A robot vacuum cleaner sweeps dirt from edges toward its mouth with a brush turning on an upright axis at each front corner. Design the hub that holds the bristles.

- Heights from the floor: a felt seal above the hub has its face at 15 mm, and the robot's belly is at 10 mm beyond 34 mm radius.
- Drive: a 5 mm square shaft that comes down from a round shoulder, 7.4 mm across at 14.6 mm, to 10 mm. Below that a barb, 5.35 mm square at its top, tapers down to 8 mm.
- The user pulls the brush off and pushes a new one on without tools.
- Bristles come as nylon bundles, 63 mm long and 5.3 × 1.7 mm in section. They must press on the floor and sweep to at least 65 mm radius.
- 130 rpm; torque 0.04 N m, with 0.15 N m at a jam.
- The brush strikes chair legs and skirting all day.
- 200,000 a year with the robots, plus spares.

Chair legs settle the material. A TPE hub gives when an arm is struck, and the same give lets its socket stretch over the barb, so there is no screw. The socket is 4.75 mm square on the 5 mm shaft, which takes out the play, and opens out below to hold the barb.

Three arms at 120° each hold one bundle. They droop by 18°, so a straight bristle would end about 12 mm below the floor. The floor bends it, and that bend provides the sweeping pressure; the tips then run at about 75 mm radius.

The bundles are laid in the mould and the TPE flows round them, gripping 9.5 mm of each inside an arm up to 7 × 4 mm in section. The mould parts on a cone through the middle of the bundles, because they all slope. The hub is 22 mm across and ends at 14.6 mm, just under the felt. A ring-shaped hollow in its top keeps the walls even.

The part in CadQuery (millimetres):

```python
"""Side brush."""

import cadquery as cq

DRAFT = 0.6
BRUSH_DROOP = 18
BRISTLE_D = 1.7
BRUSH_HUB = 22
BRUSH_ARM_R = 22.5
BRUSH_ROOT_Z = 9
BRUSH_SQUARE = 5
BRUSH_BARB = (5.35, 10)


def turned(profile):
    """A profile of (radius, z) points, revolved about the upright."""
    return cq.Workplane("XZ").polyline(profile).close().revolve(360, (0, 0, 0), (0, 1, 0))


def square(side):
    return cq.Sketch().rect(side, side).vertices().fillet(0.5)


def prism(sketch, z0, z1, draft=DRAFT):
    """The sketch, laid at z0 and extruded to z1; it narrows on its way by the draft."""
    return cq.Workplane("XY", origin=(0, 0, z0)).placeSketch(sketch).extrude(z1 - z0, taper=draft)


def bristle_places(body):
    drooped = body.rotate((0, 0, 0), (0, 1, 0), BRUSH_DROOP).translate((10, 0, BRUSH_ROOT_Z))
    return [drooped.rotate((0, 0, 0), (0, 0, 1), 120 * k) for k in range(3)]


def strands():
    return cq.Sketch().rarray(0.9, 1, 5, 1).circle(BRISTLE_D / 2).reset().clean()


def straight_bundle():
    """As it is moulded into the hub."""
    return cq.Workplane("YZ", origin=(3, 0, 0)).placeSketch(strands()).extrude(BRUSH_ARM_R - 10)


r = BRUSH_HUB / 2
part = (
    turned([(0, 5), (4.6, 5), (4.8, 4.6), (7, 4.6), (r, BRUSH_ROOT_Z - 0.3), (r - 0.3, 14.6), (0, 14.6)])
    .faces("<Z")
    .edges(cq.selectors.RadiusNthSelector(-1))
    .fillet(4)
)

arm_end = BRUSH_ARM_R - 10
arm = (
    cq.Workplane("XY")
    .box(10, 6.6, 3.4)
    .translate((3, 0, 0))
    .union(cq.Workplane("XY").box(arm_end - 8, 7, 4).translate(((8 + arm_end) / 2, 0, 0)))
)
for placed in bristle_places(arm):
    part = part.union(placed)

part = (
    part.cut(turned([(5.3, 15), (9.1, 15), (8.8, 9.5), (5.6, 9.5)]))
    .cut(prism(square(BRUSH_SQUARE - 0.25), 14.6, BRUSH_BARB[1]))
    .cut(prism(square(BRUSH_BARB[0] + 0.05), BRUSH_BARB[1] + 0.05, 7.6, 8))
)
for placed in bristle_places(straight_bundle()):
    part = part.cut(placed)

result = part
```
